A pipe crawler's rear camera, about 1 kg, is to be carried behind the frame, steady enough for a clear picture while the tracks run. At full speed the tracks' motors turn at 75 Hz, and their belts' teeth mesh at 16 Hz. The frame offers two M6 threads in its flat top, at x = 0, y = ±34 mm; the top ends at x = -7 mm. The camera's upright back face stands at x = -114 mm, with M5 threads at y = ±40 mm, 18 mm above the frame's top; its centre of mass is about 22 mm further back. The camera's lower edge is 10 mm above the frame's top. A connector 27 mm across runs sideways from the camera, its axis at x = -99 mm and 37 mm high. The place is wet, and ten are built a year.

Stiffness matters here, not strength: 1 kg at a lever of 136 mm is 1.3 N m, only about 3 MPa in the arm. Behind the frame's edge the weight bends it by about 0.04 mm, and camera and arm swing at about 70 Hz. That is far above the belts' 16 Hz, but the motors pass through it just below full speed. If the picture blurs there, the opening in the plate must go: with a whole plate it is about 115 Hz, for 0.1 kg more.

I mill plate and uprights from one block of 6061-T6. That keeps the camera's seats square to the frame without a joint that could loosen, and needs no tooling for ten pieces.

The plate is 10 mm thick and up to 94 mm wide, with an opening of 62 x 64 mm that leaves two legs 13 to 15 mm wide. Two uprights, 8 mm thick and 14 mm wide, take the M5 screws. They end 23 mm above the frame, 5 mm above the screw centres, and so pass about 2 mm clear of the connector.

The model, in FreeCAD:

```python
"""Camera arm."""

import FreeCAD as App
import Part
from FreeCAD import Vector

X = Vector(1, 0, 0)
SIDES = (-1, 1)
CLEARANCE = {2: 2.4, 3: 3.4, 4: 4.5, 5: 5.5, 6: 6.6, 8: 9.0}
DECK_T = 8
FRAME_Z = 249
CAMERA_SCREWS = [(s * 40, t * 24) for t in SIDES for s in SIDES]
REAR_CAMERA_AT = (-253, 0, 299)
CAMERA_ARM_T, CAMERA_ARM_SCREWS = 10, [(-139, s * 34) for s in SIDES]


def flipped(points):
    return [(x, -y) for x, y in points]


def make_camera_arm():
    """Reaches back from the frame to the rear camera; here the M6 screws stand at x = -139, and z = 0 is the frame's top."""
    x, low = REAR_CAMERA_AT[0], FRAME_Z + DECK_T
    screw_z = REAR_CAMERA_AT[2] + CAMERA_SCREWS[0][1] - low
    half = [(-131, 44), (-225, 47), (x, 47)]
    points = [Vector(px, py, 0) for px, py in half + flipped(half)[::-1]]
    arm = Part.Face(Part.makePolygon(points + points[:1])).extrude(Vector(0, 0, CAMERA_ARM_T))

    window = Part.makeBox(62, 64, CAMERA_ARM_T, Vector(-214, -32, 0))
    upright = [e for e in window.Edges if e.BoundBox.ZLength > CAMERA_ARM_T / 2]
    arm = arm.cut(window.makeFillet(8, upright))

    posts = [
        Part.makeBox(8, 14, screw_z + 5 - CAMERA_ARM_T, Vector(x, min(s * 33, s * 47), CAMERA_ARM_T))
        for s in SIDES
    ]
    arm = arm.multiFuse(posts).removeSplitter()

    for px, py in CAMERA_ARM_SCREWS:
        arm = arm.cut(Part.makeCylinder(CLEARANCE[6] / 2, CAMERA_ARM_T, Vector(px, py, 0)))
    for y, _ in CAMERA_SCREWS[:2]:
        arm = arm.cut(Part.makeCylinder(CLEARANCE[5] / 2, 8, Vector(x, y, screw_z), X))
    return arm.removeSplitter()


result = make_camera_arm()
Part.show(result)
```
